The slider joins a guide block and ball nut inside a closed body to a tool outside. Sizes in mm, from its centre and the rail's foot.

- Guide block: 40 wide, top at 14, M3 threads 3.6 deep on 28 x 28, left side ground as reference. Oil hole 9.4 right, 4.5 forward.
- Nut: axis at 27.1, body 22 x 26, flange at the rear (drive end) with four M3 on a 29 circle, 30° from level. Oil hole 9.4 right, height 17.4.
- Body: walls ±23, slot backs ±20.2 from 28.4 to 36.8, lips from 40 to 42.2 with ±12.6 open.
- A 30 wide dust strip passes between slider and tool, cresting at 49.9.
- Tool face: height 54.3, within ±25; four M4 on 42 x 35, two 3 mm dowels at ±21, left 10 rearward, right 10 forward.
- Sensors: left of the body, beside the pads from 25.4 outward, up to 48.6 high. Their flag, 11.8 wide, lies under the tool on an M3 screw 21 left; flag and screw head are 1.7 high.
- Strip shoe: rests on the slider under the strip, with two pegs 2.8 x 3 at ±6.
- Slider cover: its tabs snap 0.5 deep into both ends of each pad, between 47.7 and 50.1.
- Grease nipple: flush, press-in, 4 x 4.

Load: 150 N down, 510 N lengthwise. Grease enters from the right, tool in place. 1,500 a year.

The lower shape is constant along the travel, so a 6061 extrusion gives most of it; milling then opens the strip's path and finishes the mounting faces.

A 36 wide body holds the nut. Above it a 23 wide neck passes the lips with 1.1 mm a side, and a bridge carries two pads, 45 long, up to the tool face. Between the pads the bridge is cut to 21 long, so the strip can climb over it.

The bridge is 4.4 thick. With 75 N on each pad, 9.5 mm from the neck, it bends at 75 x 9.5 / 68 = about 10 MPa; thrust adds about 20 MPa of twist.

The left foot lip bears on the guide block's reference side; the right one has 0.3 mm of play. The nut's bore is 22.4, so the nut can settle on the screw's axis.

Grease enters at the right pad's side, crosses the bridge and drops to the guide block, with a branch to the nut.

The part in build123d (millimetres):

```python
"""Slider."""

from math import cos, radians, sin
from build123d import *

PITCH, CORE, CLEAR = {3: 0.5, 4: 0.7, 5: 0.8}, {3: 2.5, 4: 3.3, 5: 4.2}, {3: 3.4, 4: 4.5}
TAP_LONG = 7.5
WIDTH = 50
AXIS = 27.1
GUIDE_W = 40
GUIDE_TOP = 14
GUIDE_HOLES = 28
NUT_D = 22
NUT_L = 26
NUT_CIRCLE = 29
NUT_SEAT = NUT_D + 0.4  # the nut finds the screw's axis before its flange is tightened
NUT_HOLES = [(NUT_CIRCLE / 2 * cos(radians(a)), NUT_CIRCLE / 2 * sin(radians(a))) for a in (30, 150, 210, 330)]
PAD_TOP, PAD_LOW, PAD_IN, PAD_L = 54.3, 43.2, 17, 45
PAD_OUT = WIDTH / 2 - 0.2  # it has to clear the sensors
PAD_X, LOAD_Y, DOWEL_D, DOWEL_Y, DOWEL_DEPTH = 21, 17.5, 3, 10, 6
NOTCH_W, NOTCH_Z, CATCH_Z, CATCH_H, CATCH_DEPTH = 12, 51.6, 47.7, 2.4, 1.5
SLIDER_L, SLIDER_HALF, SHOULDER_Z, SLIDER_HOLE = 54, 18, 39, 13.5
FOOT_HALF, FOOT_LOW, FOOT_TOP, FOOT_PLAY = 22, 12, 17, 0.3  # the left lip bears on the guide block's reference edge
NECK, NECK_Z, BRIDGE_Z, BRIDGE_L, BRIDGE_R = 11.5, 41, 47.6, 21, 3.5
SLIDER_SEAT, SLIDER_BORE, PEG_D, PEG_L, PEG_X = 36, 5.8, 3, 3, 6
SLIDER_SECTION = [(FOOT_HALF, FOOT_LOW), (FOOT_HALF, FOOT_TOP), (SLIDER_HALF, FOOT_TOP, 1), (SLIDER_HALF, SHOULDER_Z, 1), (NECK, SHOULDER_Z, 0.5),
                  (NECK, PAD_LOW, 0.5), (PAD_OUT, PAD_LOW), (PAD_OUT, PAD_TOP), (PAD_IN, PAD_TOP), (PAD_IN, BRIDGE_Z)]
DOWELS = [(-PAD_X, DOWEL_Y), (PAD_X, -DOWEL_Y)]
NIPPLE_D, NIPPLE_L, NIPPLE_Z = 4, 4, 46.1
GREASE_X = 9.4
GREASE_Y = -4.5
GREASE_Z = 45.5
POCKET_Z = 21
BRANCH_Z = 17.4
GREASE_WAYS = [  # mouth, way, diameter, depth: across the bridge, a pocket over the guide block, the riser between them, the branch to the nut
    ((PAD_OUT, GREASE_Y, GREASE_Z), (-1, 0, 0), 2.5, PAD_OUT - GREASE_X + 1.5),
    ((GREASE_X, GREASE_Y, GUIDE_TOP), (0, 0, 1), 5, POCKET_Z - GUIDE_TOP),
    ((GREASE_X, GREASE_Y, POCKET_Z), (0, 0, 1), 2.5, GREASE_Z - POCKET_Z - 0.2),
    ((GREASE_X, SLIDER_L / 2, BRANCH_Z), (0, -1, 0), 3, SLIDER_L / 2 - GREASE_Y - 1.8)]
UP = (Align.CENTER, Align.CENTER, Align.MIN)
DOWN = (Align.CENTER, Align.CENTER, Align.MAX)


def rearward(x, y, z):
    return Location((x, y, z), (-90, 0, 0))


def outward(x, y, z):
    return Location((x, y, z), (0, 90 if x > 0 else -90, 0))


def grid(a, b):
    return [(i * a / 2, j * b / 2) for i, j in ((1, 1), (-1, 1), (-1, -1), (1, -1))]


def both_sides(half):
    return half + [(-x, *rest) for x, *rest in reversed(half)]


def outline(corners):
    """A polygon through (x, y) or (x, y, radius)."""
    with BuildSketch() as sketch:
        Polygon(*[c[:2] for c in corners], align=None)
        for x, y, r in [c for c in corners if len(c) == 3]:
            fillet(sketch.vertices().sort_by_distance((x, y, 0))[0], r)
    return sketch.sketch


def tapped(size, depth):
    """A blind thread; its core hole goes two pitches deeper."""
    Cylinder(size / 2, depth, align=DOWN, mode=Mode.SUBTRACT)
    Cylinder(CORE[size] / 2, depth + 2 * PITCH[size], align=DOWN, mode=Mode.SUBTRACT)


def drilled(d, depth):
    """A blind hole with the drill's point."""
    Cylinder(d / 2, depth, align=DOWN, mode=Mode.SUBTRACT)
    add(Solid.make_cone(d / 2, 0, 0.3 * d, -Plane.XY.offset(-depth)), mode=Mode.SUBTRACT)


with BuildPart() as part:
    with BuildSketch(Plane.XZ):
        add(outline(both_sides(SLIDER_SECTION)))
    extrude(amount=SLIDER_L / 2, both=True)
    with Locations((FOOT_PLAY / 2, 0, GUIDE_TOP)):
        Box(GUIDE_W + FOOT_PLAY, SLIDER_L, GUIDE_TOP, align=DOWN, mode=Mode.SUBTRACT)
    with BuildSketch(Plane.XY.offset(NECK_Z)):  # the strip climbs through these openings
        with Locations((0, (BRIDGE_L + SLIDER_L) / 2), (0, -(BRIDGE_L + SLIDER_L) / 2)):
            RectangleRounded(2 * PAD_IN, SLIDER_L, BRIDGE_R)
        with Locations((0, (PAD_L + SLIDER_L) / 2), (0, -(PAD_L + SLIDER_L) / 2)):
            Rectangle(SLIDER_L, SLIDER_L)
    extrude(amount=PAD_TOP - NECK_Z, mode=Mode.SUBTRACT)
    with Locations((0, 0, NOTCH_Z)):
        Box(WIDTH, NOTCH_W, PAD_TOP, align=UP, mode=Mode.SUBTRACT)
    with Locations((0, PAD_L / 2, CATCH_Z), (0, -PAD_L / 2, CATCH_Z)):
        Box(WIDTH, 2 * CATCH_DEPTH, CATCH_H, align=UP, mode=Mode.SUBTRACT)
    with Locations(*[(x, y, PAD_TOP) for x, y in grid(2 * PAD_X, 2 * LOAD_Y)]):
        tapped(4, TAP_LONG)
    with Locations(*[(x, y, PAD_TOP) for x, y in DOWELS]):
        Hole(DOWEL_D / 2, DOWEL_DEPTH)
    with Locations((PAD_X, 0, NOTCH_Z), (-PAD_X, 0, NOTCH_Z)):
        Hole(3 / 2, NOTCH_Z - PAD_LOW)
    with Locations((PEG_X, 0, BRIDGE_Z), (-PEG_X, 0, BRIDGE_Z)):
        Hole(PEG_D / 2, PEG_L + 1)
    with Locations(*[(x, y, SHOULDER_Z) for x, y in grid(GUIDE_HOLES, GUIDE_HOLES)]):
        CounterBoreHole(CLEAR[3] / 2, SLIDER_BORE / 2, SHOULDER_Z - SLIDER_SEAT)
    with Locations(rearward(0, SLIDER_L / 2, AXIS)):
        CounterBoreHole(SLIDER_HOLE / 2, NUT_SEAT / 2, NUT_L + 1)
        with Locations(*NUT_HOLES):
            tapped(3, TAP_LONG)
    with Locations(outward(PAD_OUT, GREASE_Y, NIPPLE_Z)):
        drilled(NIPPLE_D, NIPPLE_L + 1)
    for mouth, way, d, depth in GREASE_WAYS:
        with Locations(Plane(mouth, z_dir=-Vector(way))):
            drilled(d, depth)

result = part.part
```
